Wrist joint housing for a robot arm, 1,800 a year. It holds gear and motor, and joins the previous link through a side port at 0°. Datum: the mouth, on the joint's axis, z inward.

- Lip seal 80 × 87 × 4 at z = 2.
- Gear, 80 mm across. Twelve M3 × 30 screws on a 74 mm circle from 15°, heads at z = 12, clamp gear and motor casing to a seat at z = 37. The casing's 66 mm body passes on.
- Cap: three M3 posts on 74 mm at 60°, 180°, 300°, foot at z = 45. The cap's skin is 94 mm across. Its joint line is an arc, z = 58 opposite the port, 72 at the axis, 103 over the port. A gasket lip of 86.8 mm stands inside.
- Port: axis z = 48, face 57 mm out. Spigot 79.9 × 9 mm, eight radial M3 countersunk screws 4.5 mm in, from 22.5°; 3 mm pin on the cap's side. Covering band: seat 87.6 × 9 mm.

Peak torque 54 N m at gear and port. IP54.

Behind the port's socket the room widens, which a steel slide couldn't leave. That calls for a sand core, and 1,800 a year pay for a metal die, so the housing is gravity die cast in A356 and milled where parts fit.

Outside, it is a 94 mm barrel crossed by a 90 mm port. A die can part in the plane of both axes without added draft. Walls are 3.5 mm behind the seat, and a 3 mm blend softens the crossing.

The seat is a ring 9 mm thick with a 67 mm bore for the motor, spot-faced to 8 mm under the posts. The gear screws enter it by 5 mm. They share 54 / 0.037 = 1.5 kN, which clamping friction carries. Only a short 80 mm land before the seat is machined to centre the gear; the barrel is relieved to 84.6 mm in front of it.

The port has an 80 mm socket, 10 mm deep. A slot open to its face lets the pin slide in.

The model, in FreeCAD:

```python
"""Small housing."""

import math
import FreeCAD as App
import Part
from FreeCAD import Vector

LEAD = 0.5  # lead-in chamfer of bores and spigots
SLIP = 0.02  # play on each side of the pin in its slot
STOCK = 1.5  # machining stock on castings
CREASE = 3  # blend between a housing's barrel and its port
CLEAR = 3.4  # clearance holes
SUNK_HEAD = 6.72  # ISO 10642: head
SUNK = 0.2  # countersunk heads lie this far under the face
POST_ANGLES = (60, 180, 300)
POST_PAD = 10  # spot face under a post
GEAR_ANGLES = [(n + 0.5) * 360 / 12 for n in range(12)]
SEAL_W = 4  # width of the lip seals

# z runs from the housing's mouth to the cap, x through the port.
# Housing and cap
barrel_r = 47
port_r = 45
cross = 48  # mouth to the port's axis
reach = 57  # barrel's axis to the port's face
rim = (58, 72, 103)  # the rim's arc: opposite the port, at the axis, over the port
top = 112  # middle of the cap's crown
wall = 3.5
back_r = barrel_r - wall
front_r = 42.3  # room round the gear
# Socket and spigot, by which every link is fixed to the next
band_w, band_t = 9, 1.2
band_r = port_r - band_t
socket_r = 40  # H7
screw, screws = 3, 8  # thread of the main screws, and count of the radial ones
slot_deep = band_w / 2 + screw / 2 + 0.5
angles = [(n + 0.5) * 360 / screws for n in range(screws)]
# Strain wave gear of hat type with its crossed roller bearing
gear_r, gear_bolt_r = 40, 37
brim_z = 28
seat_z = 37
post_z = 45  # back of the housing's seat ring
# Output flange and cable tube
seal_z = 2
seal_r = 43.5
# Frameless motor, shaft and casing
casing_r = 33
ring_r = casing_r + 0.5  # bore of the housing's seat ring
post_r = 37  # the cap's posts

Z = Vector(0, 0, 1)


def turned(corners):
    """The solid of revolution round z of a half section with the corners (r, z)."""
    points = [Vector(r, 0, z) for r, z in corners]
    return Part.Face(Part.makePolygon(points + points[:1])).revolve(Vector(), Z, 360)


def placed(shape, place):
    return shape.transformed(place.toMatrix())


def circle(radius, angles, z=0):
    """Places on a bolt circle."""
    return [App.Placement(Vector(), App.Rotation(Z, angle)) * App.Placement(Vector(radius, 0, z), App.Rotation())
            for angle in angles]


def spokes(radius, angles, z):
    """Places round a cylinder, each with its z pointing outward."""
    outward = App.Placement(Vector(), App.Rotation(Vector(0, 1, 0), 90))
    return [place * outward for place in circle(radius, angles, z)]


def sunk_hole(deep):
    mouth, bore = SUNK_HEAD / 2 + SUNK, CLEAR / 2
    return turned([(0, SUNK), (mouth + SUNK, SUNK), (bore, bore - mouth), (bore, -deep), (0, -deep)])


def port(reach, cross):
    """A port's face: z points out of it, x to the pin's slot."""
    return App.Placement(Vector(reach, 0, cross),
                         App.Rotation(Vector(0, 0, 1), Vector(0, -1, 0), Vector(1, 0, 0), "ZXY"))


def below(z):
    return Part.makeBox(240, 240, 100, Vector(-120, -120, z - 100))


def socket_holes():
    """The radial screws' countersinks and the pin's slot; the seam band covers them."""
    hole = sunk_hole(band_r - socket_r + 1)
    holes = [placed(hole, place) for place in spokes(band_r, angles, -band_w / 2)]
    width = screw + 2 * SLIP
    holes.append(Part.makeBox(port_r - socket_r + 1, width, slot_deep, Vector(socket_r - 1, -width / 2, -slot_deep)))
    return holes


def over_rim():
    """All that lies above the housing's rim."""
    arc = Part.Circle(Vector(-barrel_r, 0, rim[0]), Vector(0, 0, rim[1]), Vector(barrel_r, 0, rim[2]))
    length = 6 * barrel_r
    return Part.makeCylinder(arc.Radius, length, arc.Center - Vector(0, length / 2, 0), Vector(0, 1, 0))


def housing_skin():
    barrel = Part.makeCylinder(barrel_r, top + 6 * CREASE, Vector(0, 0, -3 * CREASE))
    barrel.rotate(Vector(), Z, 180)  # keeps the seam away from the port
    skin = barrel.fuse(Part.makeCylinder(port_r, reach, Vector(0, 0, cross), Vector(1, 0, 0))).removeSplitter()
    crease = [e for e in skin.Edges if isinstance(e.Curve, Part.BSplineCurve)]
    return skin.makeFillet(CREASE, crease).cut(below(0)).cut(over_rim())


def housing_room(past=1):
    """The cored room: the gear lies before the seat ring, the motor's casing inside it, the boards behind it."""
    register, ring_in, ring_end = gear_r - STOCK, ring_r - STOCK, post_z + 1
    land = reach - band_w - 1
    room = placed(turned([(0, 0), (port_r - wall, 0), (port_r - wall, land - 4), (socket_r, land), (socket_r - STOCK, land + 2),
                          (socket_r - STOCK, reach + past), (0, reach + past)]), port(0, cross))
    room = room.cut(below(seal_z + SEAL_W + wall))
    room = room.cut(turned([(0, brim_z - 1), (back_r, brim_z - 1), (back_r + 1, brim_z), (back_r + 1, ring_end - 1),
                            (back_r, ring_end), (0, ring_end)]))
    # The barrel's half section, with a round corner behind the seat ring
    r = 1.5
    corners = [(back_r, ring_end + r), (back_r, rim[2] + past), (0, rim[2] + past), (0, -past), (front_r, -past),
               (front_r, brim_z - 4), (register, brim_z + 1), (register, seat_z - STOCK), (ring_in, seat_z - STOCK),
               (ring_in, ring_end), (back_r - r, ring_end)]
    points = [Vector(x, 0, z) for x, z in corners]
    middle = Vector(back_r - r + r * math.sqrt(0.5), 0, ring_end + r - r * math.sqrt(0.5))
    corner = Part.Arc(points[-1], middle, points[0]).toShape()
    half = Part.Wire(Part.makePolygon(points).Edges + [corner])
    barrel = Part.Face(half).revolve(Vector(), Z, 360)
    return room.fuse(barrel).removeSplitter()


def post_pad():
    """A slot-shaped spot face, its length along x."""
    r = POST_PAD / 2
    a, b, c, d = Vector(-r, -r, 0), Vector(r, -r, 0), Vector(r, r, 0), Vector(-r, r, 0)
    slot = Part.Wire([
        Part.LineSegment(a, b).toShape(),
        Part.Arc(b, Vector(2 * r, 0, 0), c).toShape(),
        Part.LineSegment(c, d).toShape(),
        Part.Arc(d, Vector(-2 * r, 0, 0), a).toShape(),
    ])
    return Part.Face(slot).extrude(Vector(0, 0, 2))


seal_end = seal_z + SEAL_W
gear_seat = turned([(0, 0), (seal_r + LEAD, 0), (seal_r, LEAD), (seal_r, seal_end), (gear_r, seal_end), (gear_r, seat_z),
                    (ring_r, seat_z), (ring_r, post_z + 2), (0, post_z + 2)])
socket_bore = turned([(0, 0), (socket_r + LEAD, 0), (socket_r, -LEAD), (socket_r, -band_w - 1), (0, -band_w - 1)])
band_seat = turned([(band_r, 0), (port_r + 2 * CREASE, 0), (port_r + 2 * CREASE, -band_w), (band_r, -band_w)])

part = housing_skin().cut(housing_room()).cut(gear_seat)

gear_thread = Part.makeCylinder(screw / 2, post_z - seat_z + 2)
part = part.cut([placed(gear_thread, place) for place in circle(gear_bolt_r, GEAR_ANGLES, seat_z)])

# The M3 threads through the seat ring, for the cap's posts
post_thread = Part.makeCylinder(1.5, post_z - seat_z)
part = part.cut([placed(post_thread, place) for place in circle(post_r, POST_ANGLES, seat_z)])
pad = post_pad()
part = part.cut([placed(pad, place) for place in circle(post_r - POST_PAD / 2, POST_ANGLES, post_z)])

face = port(reach, cross)
part = part.cut(placed(socket_bore, face))
part = part.cut(placed(band_seat, face))
part = part.cut([placed(hole, face) for hole in socket_holes()])

result = part.removeSplitter()
Part.show(result)
```
